A plasma cleaner's pump line joins its chamber and its shut-off valve with standard clamped vacuum flanges. An adapter is needed that turns a plain bolted port into such a flange. Distances run from the port's flat face.

- Port: bore 24 mm, four M4 threads 9.5 mm deep at the corners of a 34 mm square.
- Far end: KF25 to ISO 2861, its face at 40 mm. It takes a centring ring with a 26 mm lip, and a clamp that reaches 6 mm behind that face.
- At one of the three places the rear panel stands 6 to 8 mm from the port, with a hole of 62 mm round the adapter.
- The port screws are driven from the flange's side.
- Inside: down to 0.5 Pa, with oxygen and plasma residues. Outside: atmosphere.
- 360 pieces a year.

A bolted port has to end in a true KF25 joint, so flange, neck and bore are turned in one set-up. The foot's groove and holes are milled afterwards. Stainless 304 needs no coating against oxygen, and its rim stands up to repeated clamping.

The foot is 58 across, which passes the panel's hole with 2 to spare all round. Its groove is 2.3 deep for a 3 mm cord, a squeeze of 23%. The groove's inner wall, 28 in diameter, backs the ring against the atmosphere.

The screws lie on a circle of 48. Their 7 mm heads just pass the 40 mm flange, so a key goes straight in. Between the 8 mm foot and the flange's back there are 27 for heads and clamp.

The neck is 28 outside and 24 inside. Its 2 mm wall sees only 0.1 × 14 / 2 = 0.7 MPa. The recess of 26.2 × 2.5 centres the ring's lip.

The model, in CadQuery:

```python
"""KF adapter. A bolted foot with an ISO 2861 KF25 flange. Origin: the foot's sealing face."""

import math
import cadquery as cq

SIDES = (-1, 1)
CORNERS = [(a, b) for a in SIDES for b in SIDES]
CLEAR = {3: 3.4, 4: 4.5, 5: 5.5, 6: 6.6}
GROOVE = {1.5: (2, 1.15), 2: (2.7, 1.5), 2.5: (3.3, 1.9), 3: (4, 2.3)}  # by cord: width, depth
KF_D = 40
KF_RIM = 3
KF_RECESS = 26.2
KF_RECESS_DEEP = 2.5
KF_TUBE = 28
KF_BORE = 24
ADAPTER_L, ADAPTER_D, ADAPTER_T, ADAPTER_SEAL = 40, 58, 8, (28, 3)
ADAPTER_SCREWS = [(a * 17, b * 17) for a, b in CORNERS]


def seal_groove(ring):
    """A face groove whose inner wall carries the O-ring against the atmosphere."""
    width, depth = GROOVE[ring[1]]
    return cq.Workplane("XY").circle(ring[0] / 2 + width).circle(ring[0] / 2).extrude(depth)


bore, tube, rim = KF_BORE / 2, KF_TUBE / 2, KF_D / 2
back = ADAPTER_L - KF_RIM - (rim - tube) * math.tan(math.radians(15))

adapter = (
    cq.Workplane("XZ")
    .polyline([
        (bore, 0),
        (ADAPTER_D / 2, 0),
        (ADAPTER_D / 2, ADAPTER_T),
        (tube, ADAPTER_T),
        (tube, back),
        (rim, ADAPTER_L - KF_RIM),
        (rim, ADAPTER_L),
        (KF_RECESS / 2, ADAPTER_L),
        (KF_RECESS / 2, ADAPTER_L - KF_RECESS_DEEP),
        (bore, ADAPTER_L - KF_RECESS_DEEP),
    ])
    .close()
    .revolve(360, (0, 0, 0), (0, 1, 0))
)
screws = cq.Workplane("XY").pushPoints(ADAPTER_SCREWS).circle(CLEAR[4] / 2).extrude(ADAPTER_T)

result = adapter.cut(seal_groove(ADAPTER_SEAL)).cut(screws)
```
